- Holds a bundle of nine robot leads where they enter the elbow's wiring box; the leads are tied to it, so that motion outside doesn't pull on the connectors inside.
- It hangs on the inner face of a 2 mm lid. Datum: that face, midway between two 4.5 mm holes that are 60 mm apart.
- M4 x 8 screws come from outside. Nobody can hold a nut inside.
- The bundle crosses the line of the holes squarely. It is 31 mm across, as the leads have just left a seal that spreads them, and its middle lies 21.8 mm from the lid's face.
- Loads: cable pull by hand and from arm motion.
- Dry, enclosed space. One per robot, 400 robots a year.

The bundle reaches 21.8 + 15.6 = 37.4 mm from the lid, so the saddle is a bridge with 38 mm of clear height. Its legs stand 42 mm apart inside, about 5 mm clear of the leads on each side, which leaves room for ties.

A strip 16 mm wide and 2 mm thick, bent four times, makes the bridge and both feet in one piece. Steel takes the 2 mm inside radii and holds self-clinching M4 nuts, which answer the hidden side: the screws simply come through the lid.

The nut holes are 5.4 mm, on the lid's 60 mm spacing. Their edges lie only 2.3 mm from the end of the bend, where a hole cut beforehand could be pulled oval and a clinch nut would not hold. So the blank is laser cut, bent feet first, and drilled afterwards. Zinc plating protects it.

CAD program (CadQuery, mm):

```python
"""Wide cable saddle."""

import cadquery as cq

WIDE_SADDLE_SPAN = 60
SADDLE_WIDTH = 16
SADDLE_HEIGHT = 38
SADDLE_THICKNESS = 2
CLINCH_HOLE = 5.4  # for a self-clinching nut M4

span = WIDE_SADDLE_SPAN
inner, foot = span / 2 - 9, span / 2 + 7
outer = inner + SADDLE_THICKNESS
top = SADDLE_HEIGHT + SADDLE_THICKNESS

# The bent strip, with sharp corners
saddle = (
    cq.Workplane("XZ")
    .polyline(
        [
            (-foot, 0),
            (-inner, 0),
            (-inner, SADDLE_HEIGHT),
            (inner, SADDLE_HEIGHT),
            (inner, 0),
            (foot, 0),
            (foot, SADDLE_THICKNESS),
            (outer, SADDLE_THICKNESS),
            (outer, top),
            (-outer, top),
            (-outer, SADDLE_THICKNESS),
            (-foot, SADDLE_THICKNESS),
        ]
    )
    .close()
    .extrude(SADDLE_WIDTH / 2, both=True)
)

# Inside of the bends, then outside
bends = "|Y and (not (<X or >X))"
saddle = saddle.edges(bends).edges("not (<Z or >Z)").fillet(SADDLE_THICKNESS)
saddle = saddle.edges(bends).edges("<Z or >Z").fillet(2 * SADDLE_THICKNESS)

# Holes for the nuts
holes = (
    cq.Workplane("XY")
    .rarray(span, 1, 2, 1)
    .circle(CLINCH_HOLE / 2)
    .extrude(SADDLE_THICKNESS)
)

result = saddle.cut(holes)
```
